A stool's leg ends in two parallel steel bars, 15 × 3 mm with inner faces 3.4 mm apart, and this foot covers them so that they neither slip on nor scratch a floor. The bars come down at 51° to the floor; their rounded ends are centred 18.3 mm above it, barbs 1.2 mm deep are cut in both edges within 20 mm of that centre, and a rivet head starts 39 mm up from it. Each foot carries up to 533 N, and 150,000 are needed a year. When the legs fold, the bars' ends stand 21 mm from a common axis with three feet round it, 120° apart.

It must grip steel, grip the floor and come off only when someone means it to. I choose EPDM rubber of about 80 Shore A, firm enough for 533 N on a small sole.

Two blind sockets take the bars. They are 0.6 mm smaller than the steel in width and thickness, so the rubber squeezes the bars and bites behind the barbs. The mouth ends 27.5 mm up from the bars' end centre, short of the rivet head. About 11 mm of rubber stays between steel and floor.

The sole is 17 mm wide with 11 mm radii fore and aft, so it rolls a little instead of catching an edge. The body is 20 mm wide at most, which lets three feet meet when folded.

Four flutes on each side cut the boot above its sole down to a 3.5 mm spine and the sleeve round the bars, which saves rubber. The sole stays solid, about 16 mm through at its thickest, and sets the cure time. The mould parts on the spine, and a side core forms the sockets.

The model, in FreeCAD:

```python
"""Foot. A boot, fluted down to its spine and to the sleeve round the bars; x runs outward from the mouth's centre, y up from the floor; the bars' end centre is at x = 17.4."""

from math import acos, atan2, cos, degrees, radians, sin

import FreeCAD as App
import Part
from FreeCAD import Vector

UPPER_Z = 235
LOWER_Z = 50
LEG_L, BRACE_L = 273, 203  # between rivets
TOE_L = 44  # from the lower rivet to the centre of the round end in the foot
BAR_W = 15
BAR_T = 3
ANKLE = 257
ANKLE_RISE = 2.5
PLAY = 0.2  # on each side of a riveted joint, kept by the rivet's shoulder
FORK_GAP = BAR_T / 2 + PLAY
SPAN = UPPER_Z - LOWER_Z
SPREAD = degrees(acos((LEG_L**2 + SPAN**2 - BRACE_L**2) / (2 * LEG_L * SPAN)))  # a leg from the upright
JOINT_Z = UPPER_Z - LEG_L * cos(radians(SPREAD))
TOE_IN = degrees(atan2(ANKLE_RISE, LEG_L - ANKLE))
MOUTH_AT, MOUTH_H, MOUTH_W, CUFF_L = 16.5, 20.5, 14.5, 7
FOOT_OUTLINE = [(-4.5, 27), (9, 9.5), (14.5, 0), (33, 0), (40, 7), (44, 8.5), (14.5, 41)]
FOOT_W, SPINE_W = 20, 3.5
SOLE_W, SOLE_H, SOLE_R, SOLE_EDGE_R = 17, 6.5, 11, 3
SLEEVE_H, SLEEVE_W, SLEEVE_R = 18.5, 13, 3
FLUTES, FLUTE_W, FLUTE_PITCH, FLUTE_SLOPE, FLUTES_AT = 4, 5, 7, 16, (12, 25.5)
FOOT_GRIP = 0.6  # the sockets are this much smaller than the bars
TOE_SLOPE = 90 - SPREAD + TOE_IN
MOUTH = App.Placement(
    Vector(0, JOINT_Z - MOUTH_AT * sin(radians(TOE_SLOPE)), 0), App.Rotation(Vector(0, 0, 1), -TOE_SLOPE)
)  # its x runs down the bars
EDGE_R = 0.8

ORIGIN, X, Z = Vector(0, 0, 0), Vector(1, 0, 0), Vector(0, 0, 1)


def edges_along(shape, axis):
    return [e for e in shape.Edges if abs(e.tangentAt(e.FirstParameter).dot(axis)) > 0.999]


def prism(points, direction):
    return Part.Face(Part.makePolygon([*points, points[0]])).extrude(direction)


def foot_sockets():
    width = BAR_W - FOOT_GRIP
    end_x = TOE_L - MOUTH_AT
    z = FORK_GAP + FOOT_GRIP / 2
    sides = Part.makePolygon(
        [
            Vector(end_x, width / 2, z),
            Vector(-MOUTH_AT, width / 2, z),
            Vector(-MOUTH_AT, -width / 2, z),
            Vector(end_x, -width / 2, z),
        ]
    )
    tip = Part.Arc(Vector(end_x, -width / 2, z), Vector(end_x + width / 2, 0, z), Vector(end_x, width / 2, z))
    socket = Part.Face(Part.Wire([*sides.Edges, tip.toShape()])).extrude(Vector(0, 0, BAR_T - FOOT_GRIP))
    sockets = Part.makeCompound([socket, socket.mirror(ORIGIN, Z)])
    sockets.Placement = MOUTH
    return sockets


front, back = [MOUTH.multVec(Vector(0, y, 0)) for y in (MOUTH_H / 2, -MOUTH_H / 2)]

outline = [(back.x, back.y), *FOOT_OUTLINE, (front.x, front.y)]
side = prism([Vector(x, y, -FOOT_W) for x, y in outline], Vector(0, 0, 2 * FOOT_W))
side = side.makeFillet(EDGE_R, [e for e in edges_along(side, Z) if e.CenterOfMass.y > SOLE_H])
side = side.makeFillet(SOLE_R, [e for e in edges_along(side, Z) if e.CenterOfMass.y < SOLE_H])

half = [(SOLE_W / 2, 0), (SOLE_W / 2, SOLE_H - 1), (FOOT_W / 2, SOLE_H + 1), (MOUTH_W / 2, front.y)]
end = prism(
    [Vector(-3 * FOOT_W, y, z) for z, y in [*half, *[(-z, y) for z, y in half[::-1]]]],
    Vector(6 * FOOT_W, 0, 0),
)
end = end.makeFillet(
    SOLE_EDGE_R, [e for e in edges_along(end, X) if abs(e.CenterOfMass.y - SOLE_H) > 2]
)  # the bottom and top edges

cuff = Part.makeBox(2 * CUFF_L, 4 * FOOT_W, 2 * FOOT_W, Vector(-CUFF_L, -2 * FOOT_W, 0))
cuff.Placement = MOUTH
flutes = Part.makeCompound(
    [
        Part.makeBox(
            4 * FOOT_W,
            FLUTE_W,
            FOOT_W,
            Vector(-2 * FOOT_W, (i - (FLUTES - 1) / 2) * FLUTE_PITCH - FLUTE_W / 2, 0),
        )
        for i in range(FLUTES)
    ]
)
flutes.Placement = App.Placement(Vector(*FLUTES_AT, SPINE_W / 2), App.Rotation(Z, FLUTE_SLOPE))
flutes = flutes.cut(cuff)

sleeve = Part.makeBox(
    TOE_L - MOUTH_AT + BAR_W / 2, SLEEVE_H, SLEEVE_W, Vector(CUFF_L / 2, -SLEEVE_H / 2, -SLEEVE_W / 2)
)
sleeve = sleeve.makeFillet(SLEEVE_R, edges_along(sleeve, X))
sleeve.Placement = MOUTH

foot = side.common(end).cut(flutes).cut(flutes.mirror(ORIGIN, Z))
foot = foot.fuse(sleeve).cut(foot_sockets()).removeSplitter()

result = foot
Part.show(result)
```
